A child slides this toy quadcopter's battery pack in from behind; you design its lower half. Datum: craft centre, bay floor z = 0, rear +y; mm.
- Bay: 15.9 wide, 8.3 high, open rearward at y 17. Behind that the pack itself completes the belly: round about (0, 17), radius 8.9 at z -0.8, 10 at z 8.3.
- Latch: sprung tongue in the bay floor; window 4.6 x 2.6, rear edge at y 15.4. Pull no more than 10 N.
- Cell: 13 x 35 x 6, may swell by a tenth. Its front 2.5 is a board only 10 wide. Foam behind it, 1.05 when squeezed.
- Socket: 5.6 x 4.2, front at y -19.4, underside z 4.1; ears 7.6 wide, 1.5 long.
- Lid: meets the tray at z 7.4 and is welded on; its lips, along the sides and round the tail, reach 0.9 down inside the walls.
- Crash: the 7.5 g pack pushes with 7.5 N.
- 200,000 a year.

The tray is case, latch and tail in one, so I mould it in PP: light, tough, and slippery in the bay. It is 15.5 mm wide at its floor and widens slightly with draft, which leaves at least 0.2 mm of play in all. Walls are 0.75 mm, and 0.9 mm round the tail, which carries on the belly's curve.

The cell lies on a floor at z 0.8, 0.75 mm thick in the bay and over the nail nick, and 1.6 mm in the rest of the tail, so 0.6 mm stays free above it. Two ribs stand before the cell's shoulders, either side of its board, and a wall backs the foam. A crash then pushes on the cell's shoulders and not on its board. Another wall holds the socket's ears.

Under the floor is a barb, 4 mm wide and 0.6 mm deep. Its front ramp is gentle for pushing in. Its rear face stands at 60 degrees, so the tongue presses the pack home yet lets go when pulled. A 10 x 3.4 mm nick under the tail gives a fingernail its hold. The front edge is chamfered to find the bay.

The model, in FreeCAD:

```python
"""Battery tray. The bay floor, z = 0 in the brief, lies at z = 8 here."""

import FreeCAD as App
import Part
from FreeCAD import Vector
from math import radians, tan

BODY_Y = 17
SKIRT_Z = 16.3
SKIN = 0.9
DRAFT, LEAN = 0.6, 0.1  # least draft in degrees, and as the lean of a wall over its height
BELLY_Z = 7.2
BELLY_R = 10
KEEL_R = 8.9
FLANGE_Z = SKIRT_Z
FLOOR_T = 0.8
LEAD_IN = 0.5
DETENT_Y, DETENT_W, DETENT_H, DETENT_ANGLE = 15.4, 4, 0.6, 60
FLOOR_Z = BELLY_Z + FLOOR_T
SOCKET_W = 5.6
SOCKET_L = 4.2
SOCKET_Z = 12.1
SOCKET_EAR = 1.5
PACK_X, PACK_FRONT, PACK_R, PACK_WALL, PACK_Z, PACK_TOP = 7.75, -19.4, 1.5, 0.75, FLOOR_Z + 0.05, SKIRT_Z - 0.15
CELL_L = 35
CELL_FRONT = -13.6
CELL_BOARD_W = 10
CELL_BOARD_L = 2.5
CELL_FOAM_T, CELL_FOAM_SQUEEZE = 1.5, 0.45
TAIL_Y, CELL_Z, LID_Z = BODY_Y + 0.1, PACK_Z + PACK_WALL, PACK_TOP - PACK_WALL  # 0.6 over the cell, a tenth of it, is left for swelling
WELD_H = 0.9
UP = Vector(0, 0, 1)


def prism(corners, half_width):
    """A polygon of (y, z) corners, extruded to both sides of the middle plane."""
    points = [Vector(-half_width, y, z) for y, z in corners]
    face = Part.Face(Part.makePolygon(points + points[:1]))
    return face.extrude(Vector(2 * half_width, 0, 0))


def behind(y, z):
    """All that lies behind a wall through y at height z, whose top leans forward by the draft."""
    slope = tan(radians(DRAFT))
    low, high = 0, 20
    return prism([(y + (z - low) * slope, low), (40, low), (40, high), (y + (z - high) * slope, high)], 15)


def rounded_rectangle(x, front, back, r, z):
    """A wire from -x to x and from front to back at height z."""
    return Part.Wire([
        Part.makeLine(Vector(-x + r, front, z), Vector(x - r, front, z)),
        Part.makeCircle(r, Vector(x - r, front + r, z), UP, 270, 360),
        Part.makeLine(Vector(x, front + r, z), Vector(x, back - r, z)),
        Part.makeCircle(r, Vector(x - r, back - r, z), UP, 0, 90),
        Part.makeLine(Vector(x - r, back, z), Vector(-x + r, back, z)),
        Part.makeCircle(r, Vector(-x + r, back - r, z), UP, 90, 180),
        Part.makeLine(Vector(-x, back - r, z), Vector(-x, front + r, z)),
        Part.makeCircle(r, Vector(-x + r, front + r, z), UP, 180, 270),
    ])


def drafted_box(x, front, back, r, z, top):
    """A box with round corners that widens upward by the draft."""
    d = (top - z) * tan(radians(DRAFT))
    return Part.makeLoft([
        rounded_rectangle(x, front, back, r, z),
        rounded_rectangle(x + d, front - d, back + d, r + d, top),
    ], True, True)


def drafted_rib(x0, x1, y, width, z, top):
    """A rib centred on y that narrows upward by the draft."""
    wires = []
    for h, d in ((z, 0), (top, (top - z) * tan(radians(DRAFT)))):
        a, b = x0 + d, x1 - d
        front, back = y - width / 2 + d, y + width / 2 - d
        wires.append(Part.makePolygon([
            Vector(a, front, h), Vector(b, front, h), Vector(b, back, h), Vector(a, back, h), Vector(a, front, h)]))
    return Part.makeLoft(wires, True, True)


def slot(length, width, y, z):
    """A slot's wire along x, centred on y at height z."""
    r = width / 2
    c = length / 2 - r
    return Part.Wire([
        Part.makeLine(Vector(-c, y - r, z), Vector(c, y - r, z)),
        Part.makeCircle(r, Vector(c, y, z), UP, -90, 90),
        Part.makeLine(Vector(c, y + r, z), Vector(-c, y + r, z)),
        Part.makeCircle(r, Vector(-c, y, z), UP, 90, 270),
    ])


def belly_r(z):
    return KEEL_R + (BELLY_R - KEEL_R) * (z - BELLY_Z) / (FLANGE_Z - BELLY_Z)


def edges_at(shape, z):
    return [e for e in shape.Edges if abs(e.CenterOfMass.z - z) < 1e-4]


def nose_chamfer(z):
    """The lead-in along the pack's lower front edge at height z."""
    section = [(PACK_FRONT - 0.2, z - 0.2), (PACK_FRONT + LEAD_IN + 0.2, z - 0.2), (PACK_FRONT - 0.2, z + LEAD_IN + 0.2)]
    return prism(section, BELLY_R)


def pack_outside():
    """The case's outer form up to the lid: a box for the bay, and a tail that closes the belly."""
    tail = Part.makeCone(KEEL_R, belly_r(LID_Z), LID_Z - BELLY_Z, Vector(0, BODY_Y, BELLY_Z))
    tail = tail.makeFillet(0.8, edges_at(tail, BELLY_Z))
    tail = tail.common(behind(TAIL_Y, PACK_TOP))
    box = drafted_box(PACK_X, PACK_FRONT, TAIL_Y + 2, PACK_R, PACK_Z, LID_Z)
    return tail.fuse(box).removeSplitter().cut(nose_chamfer(PACK_Z))


def pack_room():
    inner, front = PACK_X - PACK_WALL, PACK_FRONT + PACK_WALL
    tail = Part.makeCone(belly_r(CELL_Z) - SKIN, belly_r(PACK_TOP) - SKIN, PACK_TOP - CELL_Z, Vector(0, BODY_Y, CELL_Z))
    tail = tail.common(behind(TAIL_Y + SKIN, CELL_Z))
    box = drafted_box(inner, front, TAIL_Y + 3, PACK_R - PACK_WALL, CELL_Z, PACK_TOP)
    room = tail.fuse(box).removeSplitter()
    room = room.makeFillet(0.2, edges_at(room, CELL_Z))
    # A wall behind the socket's ears, two ribs before the pouch's shoulders, and a wall behind the foam
    rib = PACK_WALL + LEAN
    top = LID_Z - WELD_H - 0.2
    gap = (CELL_BOARD_W + 0.4) / 2
    shoulder = CELL_FRONT + CELL_BOARD_L - rib / 2
    foam = CELL_FRONT + CELL_L + CELL_FOAM_T - CELL_FOAM_SQUEEZE + rib / 2
    for x0, x1, y in (
        (-BELLY_R, BELLY_R, front + SOCKET_EAR + rib / 2),
        (-BELLY_R, -gap, shoulder),
        (gap, BELLY_R, shoulder),
        (-BELLY_R, BELLY_R, foam),
    ):
        room = room.cut(drafted_rib(x0, x1, y, rib, CELL_Z, top))
    return room


def socket_notch():
    half = [(SOCKET_W / 2 + 0.03, SOCKET_Z), (SOCKET_W / 2 + 0.08, PACK_TOP)]
    corners = half + [(-x, z) for x, z in half[::-1]]
    points = [Vector(x, PACK_FRONT + SOCKET_L + 0.1, z) for x, z in corners]
    return Part.Face(Part.makePolygon(points + points[:1])).extrude(Vector(0, -(SOCKET_L + 0.5), 0))


def make_battery_tray():
    tray = pack_outside().cut(pack_room()).cut(socket_notch())
    # Barb under the closed floor: a gentle ramp in front, and a steep face on which the tongue presses the pack home
    back = DETENT_Y + 0.07
    crest = back - DETENT_H / tan(radians(DETENT_ANGLE))
    barb = prism([(crest - 1.9, PACK_Z), (crest - 0.5, PACK_Z - DETENT_H), (crest, PACK_Z - DETENT_H), (back, PACK_Z)], DETENT_W / 2)
    tray = tray.fuse(barb).removeSplitter()
    # Nail nick under the tail
    d = (PACK_Z - BELLY_Z) * tan(radians(5))
    nick = Part.makeLoft([
        slot(10, 3.4, BODY_Y + 3.5, BELLY_Z),
        slot(10 - 2 * d, 3.4 - 2 * d, BODY_Y + 3.5, PACK_Z),
    ], True, True)
    return tray.cut(nick).removeSplitter()


result = make_battery_tray()
Part.show(result)
```
